Design the nozzle for the last stage of an oil vapour diffusion pump. It takes vapour from an upright aluminium chimney and blows it level into the pump's side arm, driving the pumped gas ahead of it.

Distances are from the chimney's axis, along the nozzle's. The chimney's bore has a radius of 13 mm. An 11 mm hole passes through its wall, with a 14.5 mm spot face whose floor is at 16 mm. The side arm's mouth is at 26.5 mm, about 18 mm wide, and narrows to 10 mm at 54.5 mm.

Two ring jets share the same vapour through throats of 90 and 113 mm². The nozzle should take about an eighth of the total flow.

The chimney is lifted out for washing in solvent, so nothing on it may reach outside a 51.8 mm circle. The nozzle must not come loose, hot or cold. Vapour arrives at about 250 °C and an estimated 2.7 mbar. We build 1,500 pumps a year, with one nozzle each.

An eighth of the flow calls for a throat of about 29 mm². A 6 mm throat gives 28 mm². From there the bore opens to 11 mm, 3.4 times the area, so the vapour expands into a fast jet aimed at the arm's mouth. Behind the throat, a cone from 9.4 mm leads the vapour in.

The 13 mm head stops on the spot face and stands 9 mm out. Its corners then lie 25.8 mm from the chimney's axis (√(25² + 6.5²)), just inside the 25.9 mm allowed.

The vapour pushes with only 0.03 N (270 Pa × 95 mm²), so heat and handling decide the fixing. The shank is 11.04 mm, a press fit in the 11 mm hole. Aluminium matches the chimney, so expansion does not open the fit. But at 250 °C aluminium softens and creeps, and the press loses most of its grip in service.

As a second hold, the shank's thin tail is flared to 12.6 mm behind the wall. The flare can't pass the 11 mm hole, so it keeps the nozzle in once the press has relaxed. The shank is 4.3 mm long because the curved wall is up to 4.2 mm thick at the hole's sides. The nozzle is turned from bar, then flared after pressing.

The part in build123d (millimetres):

```python
"""Ejector nozzle, stood on end: z = 0 is the spot face, 16 mm from the chimney's axis, and the jet blows toward +Z."""

from build123d import *

NOZZLE_D, NOZZLE_L, NOZZLE_THROAT, NOZZLE_TAIL = 13, 9, 6, 9.4
NOZZLE_SEAT = 11
NOZZLE_SHANK = 4.3


def section(outside, inside=()):
    """Half section from two (radius, height) contours that both run upward."""
    with BuildSketch(Plane.XZ) as half:
        Polygon(*outside, *reversed(inside), align=None)
    return half.sketch


NOZZLE_OUT = [(NOZZLE_SEAT / 2 + 0.02, -NOZZLE_SHANK), (NOZZLE_SEAT / 2 + 0.02, 0), (NOZZLE_D / 2, 0), (NOZZLE_D / 2, NOZZLE_L)]
NOZZLE_IN = [(NOZZLE_TAIL / 2, -NOZZLE_SHANK), (NOZZLE_THROAT / 2, -1), (NOZZLE_THROAT / 2, 0), (NOZZLE_D / 2 - 1, NOZZLE_L)]
NOZZLE_FLARE = [(NOZZLE_TAIL / 2, -4.5), (5.8, -5.4), (6.3, -4.7)]
tail = NOZZLE_FLARE

with BuildPart() as nozzle:  # 0.04 tight in the chimney, and flared behind its wall
    revolve(section(tail + NOZZLE_OUT, NOZZLE_IN), Axis.Z)

result = nozzle.part
```
